We need a lid for the lead chamber in the turntable of a small classroom robot arm. It lies between the two upright cheeks that carry the arm, and must finish flush with the turntable's top.

Datum: the turntable's axis at its top face, x along the gap between the cheeks, y across it.

- Cheek faces: y = ±29.0.
- At both round ends: a seat 5.2 below the top, 88.7 across outside, with a lip on it 1.2 high and 86.3 across.
- Along the cheeks there is no seat; the chamber is open below.
- Four pillars at (±30.5, ±22), tops 4.0 below the datum, each with a 1.6 hole.
- Webs in the chamber reach up to 5.7 below the datum.

A hand may lean on it with 50 N. It comes off for service. Dry rooms; 3,000 a year.

At 3,000 a year a small PC-ABS moulding pays, provided its mould just opens and shuts. So everything inside faces down and everything outside faces up. This holds for the lowest 1.1 mm inside the walls along the cheeks too, which opens downward by 0.6 degrees. If it followed the cheeks, whose gap widens upward, it would lean 0.6 degrees the wrong way, an undercut of 0.01 mm.

The lid is a disc cut to a band 57.7 mm wide, which leaves 0.1 to 0.2 mm at each cheek. Its top is 2.1 mm thick. At the round ends a skirt 1.05 mm thick drops outside the lip with 0.15 mm of play, and stops 0.1 mm above the seat. The lid therefore bears on the four pillars and the lip, which are level, and not on its outer edge.

Over each pillar a 6.2 mm boss holds a 4.1 mm well, which sinks the head of a 2 mm tapping screw. A floor of 1.7 mm stays under the head.

The long edges have no seat, so a wall along each of them and two ribs from edge to edge, 1.2 mm thick at x = ±14, stiffen the top. At one end of a rib the rim keeps its full width for 7 mm. The gate feeds it there from below, and its mark hangs unseen in the chamber.

The part in CadQuery (millimetres):

```python
"""Turntable lid. Here y points up and z across the gap; the origin is on the turntable's axis, 33.5 above the lid's top."""

from math import radians, tan
import cadquery as cq

RUN_GAP = 0.8  # between a link and each arm of the fork that carries it
WALL = 2.5
THIN = 2.1
DRAFT = 0.6
LIP = 1.2
LAND = 1.05
REVEAL = 0.1
GATE_ROOM = 7
CLEAR_D, WELL_D, WELL_BOSS_D, WELL_FLOOR = 2.3, 4.1, 6.2, 1.7  # screw wells
TABLE_R, TABLE_BOTTOM, TABLE_TOP, TABLE_LID = 44.5, -51, -33.5, 5.2
TABLE_SCREWS = [(x, z) for x in (-30.5, 30.5) for z in (-22, 22)]
ARM_HALF = 28.5
CHEEK_INNER = ARM_HALF + RUN_GAP
ALONG_Y = cq.Plane(origin=(0, 0, 0), xDir=(1, 0, 0), normal=(0, 1, 0))  # local x, y, z are x, -z, y
ON_AXIS = [(0, 0)]


def lean(height, draft=DRAFT):
    return abs(height) * tan(radians(draft))


def block(x0, x1, y0, y1, tip, root):
    """A rib, pad or pocket that has its size at tip and grows by the draft toward root."""
    x, y = (x0 + x1) / 2, (y0 + y1) / 2
    grow = 2 * lean(root - tip)
    return (
        cq.Workplane(ALONG_Y)
        .workplane(offset=tip)
        .moveTo(x, y)
        .rect(x1 - x0, y1 - y0)
        .workplane(offset=root - tip)
        .moveTo(x, y)
        .rect(x1 - x0 + grow, y1 - y0 + grow)
        .loft(ruled=True)
    )


def pegs(spots, d, tip, root):
    """Round bosses or holes, d across at tip, that grow by the draft toward root."""
    peg = cq.Solid.makeCone(
        d / 2,
        d / 2 + lean(root - tip),
        abs(root - tip),
        cq.Vector(0, 0, 0),
        cq.Vector(0, 0, 1 if root > tip else -1),
    )
    return (
        cq.Workplane(ALONG_Y)
        .workplane(offset=tip)
        .pushPoints(spots)
        .eachpoint(lambda loc: peg.moved(loc), True)
    )


TABLE_SEAM = TABLE_TOP - TABLE_LID
TABLE_RIB_Z = 8
LID_RIB_X = 14


def table_d(y, inset=0):
    return 2 * (TABLE_R - inset - lean(y - TABLE_BOTTOM))


rim = TABLE_SEAM + LIP

room = (
    pegs(ON_AXIS, table_d(TABLE_TOP, WALL), TABLE_TOP - THIN, TABLE_SEAM)
    .intersect(block(-60, 60, WALL - CHEEK_INNER, CHEEK_INNER - WALL, TABLE_TOP - THIN, TABLE_SEAM))
    .cut(pegs(TABLE_SCREWS, WELL_BOSS_D, rim, TABLE_TOP))
)
for x in (-LID_RIB_X, LID_RIB_X):
    room = room.cut(block(x - 0.6, x + 0.6, -CHEEK_INNER, CHEEK_INNER, rim, TABLE_TOP))

rebate = (
    pegs(ON_AXIS, table_d(rim, LAND), rim, TABLE_SEAM)
    .intersect(block(-60, 60, LAND + 0.5 - CHEEK_INNER, CHEEK_INNER - 0.5 - LAND, rim, TABLE_SEAM))  # opens downward
    .cut(block(LID_RIB_X - GATE_ROOM / 2, LID_RIB_X + GATE_ROOM / 2, -CHEEK_INNER, -TABLE_RIB_Z, TABLE_SEAM, rim))
)  # the rim keeps its whole width over the gate

# Screw pockets from the top down to a floor that bears on the other piece at the rim
well_floor = rim + WELL_FLOOR
clearance = (
    cq.Workplane(ALONG_Y)
    .workplane(offset=rim)
    .pushPoints(TABLE_SCREWS)
    .circle(CLEAR_D / 2)
    .extrude(WELL_FLOOR)
)

lid = (
    pegs(ON_AXIS, table_d(TABLE_TOP), TABLE_TOP, TABLE_SEAM + REVEAL)
    .intersect(block(-60, 60, 0.45 - CHEEK_INNER, CHEEK_INNER - 0.45, TABLE_TOP, TABLE_SEAM))
    .cut(room)
    .cut(rebate)
    .cut(pegs(TABLE_SCREWS, WELL_D, well_floor, TABLE_TOP))
    .cut(clearance)
)

result = lid
```
